Between a drone's body and its film camera lies a floating platform. Four gel dampers hold it, and four upright stanchions on it carry the camera. Datum: frame centre, x right, y to the tail.

- Dampers at (±31.5, −132) and (±51, 76). Their 10 mm necks enter from below; the gel is 16.5 mm across below and 14.5 above.
- Stanchions are 4 mm thick, with inner faces at x ±59. Their tongues are 21 mm wide at y −94 and 14 mm wide at y −4.5.
- Each tongue has shoulders that rest on top and, 4.3 mm lower, hooks reaching 4 mm fore and aft.
- An M3 x 12 screw comes in through each tongue from the side and needs a thread that can be replaced.
- Load: 118 N, centred near y −56.
- Only 4 mm is free below the stanchions, so stiffness counts, and so does mass.
- 200 a year.

With so little room to sag, the deck is carbon sheet at 50 GPa, and 4 mm thick to suit the gap between shoulders and hooks.

The edges reach x ±63 beside each tongue and form ears. The tongue slides in between them with 0.3 mm of play, stands on them and hooks under them, so the screw only has to hold it in.

That screw runs into the edge of the sheet, where a thread would split the layers. A T-slot cut through the deck takes a plain M3 nut instead. The pocket is 5.42 mm wide and M3 nuts measure 5.32 to 5.5 mm over the flats, so none can turn. A full-size nut is gripped by 0.08 mm; one that is loose gets a drop of glue on its flats, clear of the thread, or it would drop out.

Four windows of 40 x 31 mm save mass in front. Between the rear feet the sheet is whole. Behind them it forks into two prongs, one to each rear damper. The damper holes have a lead-in underneath, where the gel necks enter.

CAD program (build123d, mm):

```python
"""Deck."""

import math
from build123d import *

SHEET = 4  # body plates, deck, stanchions and inner braces
PLAY = 0.3  # of a routed key or tenon in its mortise
LEAD_IN = 0.4
RELIEF_R = 1.2  # inside corners of the plates, for a 2 mm cutter
RELIEF_BITE = 0.1  # a relief goes this far past its corner
M3 = 3
SIDES = (1, -1)
DAMPERS = [(31.5, -132), (51, 76)]
GEL_NECK_D = 10
DECK_HALF, DECK_LOBE_R = 59, 9
DECK_NOSE_Y, DECK_CORNER_Y, DECK_FORK_Y, DECK_FORK_R, DECK_TAPER_Y = -122.5, -115, 11, 22, 35
WINDOW, WINDOW_R, WINDOW_PITCH, WINDOW_MID_Y = (40, 31), 4, (49, 42), -76  # two rows: between the rear feet the deck is whole
FOOT_NUT_X = 54.5  # the screw stands two pitches past its nut
NUT_POCKET_L, NUT_GRIP, NUT_RELIEF_R = 3, 0.08, 0.55  # the pocket is tight on the flats of a full-size nut
FOOT_SLOT_W, FOOT_TIP_ROOM = M3 + PLAY, 0.7
PIVOT_Y = -4.5
FRONT_FOOT_Y = -94
FRONT_TONGUE_W = 21
FRONT_HEEL_Y = -79
REAR_FOOT_Y = PIVOT_Y
REAR_TONGUE_W = 14
REAR_TOE_Y = -16
NUT_FLATS = 5.5
FOOT_SCREW_L = 12


def polar(centre, radius, angle):
    return centre[0] + radius * math.cos(math.radians(angle)), centre[1] + radius * math.sin(math.radians(angle))


def both_sides(points):
    return [(side * x, y) for x, y in points for side in SIDES]


def mirrored(half):
    """The corners of a whole outline from those right of its centre line."""
    return half + [(-c[0], *c[1:]) for c in reversed(half) if c[0]]


def outline(corners):
    """A face through corners (x, y) or (x, y, radius)."""
    with BuildSketch(mode=Mode.PRIVATE) as face:
        with BuildLine():
            FilletPolyline([c[:2] for c in corners], radius=[c[2] if len(c) > 2 else 0 for c in corners], close=True)
        make_face()
    return face.sketch


def reliefs(corners, radius):
    """Centres of the round reliefs that clear inside corners (x, y, direction of the open side)."""
    return [polar((x, y), radius - RELIEF_BITE, way) for x, y, way in corners]


def mouths(face, centres):
    """The edges of the openings in a face that lie about these centres."""
    return [edge for wire in face.inner_wires() if any(math.dist(tuple(wire.bounding_box().center())[:2], at) < 1 for at in centres) for edge in wire.edges()]


FEET = [(FRONT_FOOT_Y, FRONT_TONGUE_W), (REAR_FOOT_Y, REAR_TONGUE_W)]
FOOT_NUTS = [(FOOT_NUT_X, y) for y, _ in FEET]
FOOT_SLOT_END = DECK_HALF + SHEET - FOOT_SCREW_L - FOOT_TIP_ROOM


def deck_plan():
    """The deck with its windows and damper bores, and an ear either side of each stanchion's tongue."""
    (front_x, front_y), (rear_x, rear_y) = DAMPERS
    r, ear = DECK_LOBE_R, DECK_HALF + SHEET
    gaps = [(y - (width + PLAY) / 2, y + (width + PLAY) / 2) for y, width in FEET]
    notch = [[(ear, a, LEAD_IN), (DECK_HALF, a), (DECK_HALF, b), (ear, b, LEAD_IN)] for a, b in gaps]
    with BuildSketch(mode=Mode.PRIVATE) as plan:
        add(outline(mirrored([
            (front_x - r, DECK_NOSE_Y, 3), (front_x - r, front_y - r, r - 0.1), (front_x + r, front_y - r, r - 0.1), (front_x + r, DECK_NOSE_Y - 0.5, 5),
            (ear, DECK_CORNER_Y, 5), *notch[0], (ear, FRONT_HEEL_Y, 1), (DECK_HALF, FRONT_HEEL_Y, 2),
            (DECK_HALF, REAR_TOE_Y, 2), (ear, REAR_TOE_Y, 1), *notch[1], (ear, DECK_TAPER_Y, 50),
            (rear_x + r - 0.3, rear_y + r, r - 1), (rear_x - r, rear_y + r, r - 0.5), (rear_x - r, DECK_FORK_Y, DECK_FORK_R)])))
        with Locations(both_sides(reliefs([(DECK_HALF, y, way) for gap in gaps for y, way in zip(gap, (45, 315))], RELIEF_R))):
            Circle(RELIEF_R, mode=Mode.SUBTRACT)
        with Locations((0, WINDOW_MID_Y)), GridLocations(*WINDOW_PITCH, 2, 2):
            RectangleRounded(*WINDOW, WINDOW_R, mode=Mode.SUBTRACT)
        with Locations(both_sides(DAMPERS)):
            Circle(GEL_NECK_D / 2, mode=Mode.SUBTRACT)
    return plan.sketch


def nut_slots():
    """T-slots that take the stanchions' screws, and keep their nuts from turning. A full-size nut is gripped as well."""
    with BuildSketch(mode=Mode.PRIVATE) as slots:
        for x, y in FOOT_NUTS:
            with Locations((FOOT_SLOT_END, y)):
                RectangleRounded(DECK_HALF + SHEET / 2 - FOOT_SLOT_END, FOOT_SLOT_W, NUT_RELIEF_R, align=(Align.MIN, Align.CENTER))
            with Locations((x - NUT_POCKET_L / 2, y)):
                RectangleRounded(NUT_POCKET_L, NUT_FLATS - NUT_GRIP, NUT_RELIEF_R)
            with Locations((x - NUT_RELIEF_R, y)):
                SlotCenterToCenter(NUT_FLATS, 2 * NUT_RELIEF_R, rotation=90)
        mirror(about=Plane.YZ)
    return slots.sketch


with BuildPart() as deck:
    extrude(deck_plan(), amount=SHEET)
    extrude(nut_slots(), amount=SHEET, mode=Mode.SUBTRACT)
    chamfer(mouths(deck.faces().sort_by(Axis.Z)[0], both_sides(DAMPERS)), LEAD_IN)

result = deck.part
```
